- Last stop for an actuator's ball nut as the rod draws in, and its rest when parked under 2.1 kN.
- Datum: the floor of the recess that holds it, square to the screw.
- Recess: 59 mm circle cut by two flats 45 apart, corners 8.5 mm, 6 deep.
- The nut's flange is a 58 mm circle with flats 44 apart. It should first touch 10 mm above the floor.
- Six M6 screw heads, 10 across and 6 high, stand out of the flange toward the floor. They lie on a 47 mm circle at 0, ±45, ±135 and 180 degrees from the long axis, and must not land on the buffer.
- A 20 mm screw turns through the middle, with grease on it.
- 360 a year.

Grease on the screw calls for NBR, and a flat shape lets me have the buffer cut by water jet from 10 mm sheet, with no mould. A laser would char rubber this thick.

To keep the pressure low it uses all the flange area that the screw heads leave free. The outline follows the recess with 0.1 mm of play. Six notches, 12 mm wide and open at the rim, give each head 1 mm of room. The 22 mm bore clears the screw by 1 mm, and a ring at least 6.5 mm wide between bore and notches keeps the buffer in one piece. About 1,250 mm² remains, so 2.1 kN gives some 1.7 MPa.

It stands 4 mm out of the recess. The heads begin 4 mm above the floor, so that is also the most it can be squeezed before metal meets metal.

CAD program (CadQuery, mm):

```python
"""Rear buffer."""

import math
import cadquery as cq


def circle(d, angles):
    return [(d / 2 * math.cos(math.radians(a)), d / 2 * math.sin(math.radians(a))) for a in angles]


REAR_BUFFER_BORE = 22
REAR_BUFFER_T = 10
BUFFER_R = 8.5
BUFFER_NOTCH = 12
HEAD_ROOM = 1
NUT_FLANGE_D = 58
NUT_FLANGE_FLATS = 44
NUT_CIRCLE = 47
NUT_ANGLES = (-45, 0, 45, 135, 180, 225)


def buffer_body(t, play=0):
    """The outline of the ball nut's flange, with round corners."""
    flats = cq.Workplane("XY").rect(2 * NUT_FLANGE_D, NUT_FLANGE_FLATS + play).extrude(t)
    return (
        cq.Workplane("XY")
        .circle((NUT_FLANGE_D + play) / 2)
        .extrude(t)
        .intersect(flats)
        .edges("|Z")
        .filter(lambda e: abs(e.Center().y) > 1)
        .fillet(BUFFER_R)
    )


def rear_buffer():
    """It bears on the whole flange of the ball nut, between the screw heads."""
    body = buffer_body(REAR_BUFFER_T, HEAD_ROOM - 0.2)
    for angle in NUT_ANGLES:
        notch = (
            cq.Workplane("XY")
            .pushPoints(circle(NUT_CIRCLE + BUFFER_NOTCH, [angle]))
            .slot2D(2 * BUFFER_NOTCH, BUFFER_NOTCH, angle)
            .extrude(REAR_BUFFER_T)
        )
        body = body.cut(notch)
    return body.faces(">Z").workplane(origin=(0, 0, 0)).hole(REAR_BUFFER_BORE)


result = rear_buffer()
```
